Each lock rod on the outer doors of a substation container is turned by a flat steel lever. The lever's end needs a cover that is kind to the hand.

- Lever: zinc-plated flat bar, 36 mm high and 8 mm thick. Its end lies 353 mm from the rod's axis.
- The door's face is 25 mm behind the lever, and fingers must fit in between.
- A cradle holds the lever up to 173 mm from the rod's axis. The cover must stay clear of it.
- One hand pulls with up to 200 N, often in a work glove. The cover must not slide off.
- It stays outdoors for years, in sun and rain, from −25 to +50 °C.
- Yearly need: 960.

A closed rubber sleeve over the lever's end covers its edges and its corners. I choose EPDM because it stands sun, rain and frost. It is compression moulded on a mandrel, which forms the pocket and leaves the outer end closed.

The pocket is 36 × 8, the same as the lever. The rubber gives enough to go on, and glue keeps it there.

The wall is 2 mm. It takes only 2 of the 25 mm behind the lever, so 23 remain for the fingers; a thick, soft grip would use up that room. The outside is 40 × 12 with corners of R 2.

At 90 long it takes the width of a hand. It begins 265 from the rod's axis, well clear of the cradle, and its end wall brings the lever's reach to 355.

CAD program (OpenSCAD, mm):

```openscad
// Handle grip. x = 0 is its closed outer end, 355 from the rod's axis;
// the lever enters from -x, with its thickness along y and its height along z.

$fn = 96;

HANDLE_W = 36;
HANDLE_T = 8;
GRIP_L = 90;
GRIP_WALL = 2;

eps = 0.01;

module rect(wide, high, radius) {
    offset(r = radius)
        square([wide - 2 * radius, high - 2 * radius], center = true);
}

difference() {
    translate([-GRIP_L, 0, 0])
        rotate([90, 0, 90])
            linear_extrude(height = GRIP_L)
                rect(HANDLE_T + 2 * GRIP_WALL, HANDLE_W + 2 * GRIP_WALL, GRIP_WALL);

    translate([-GRIP_L - eps, -HANDLE_T / 2, -HANDLE_W / 2])
        cube([GRIP_L - GRIP_WALL + eps, HANDLE_T, HANDLE_W]);
}
```
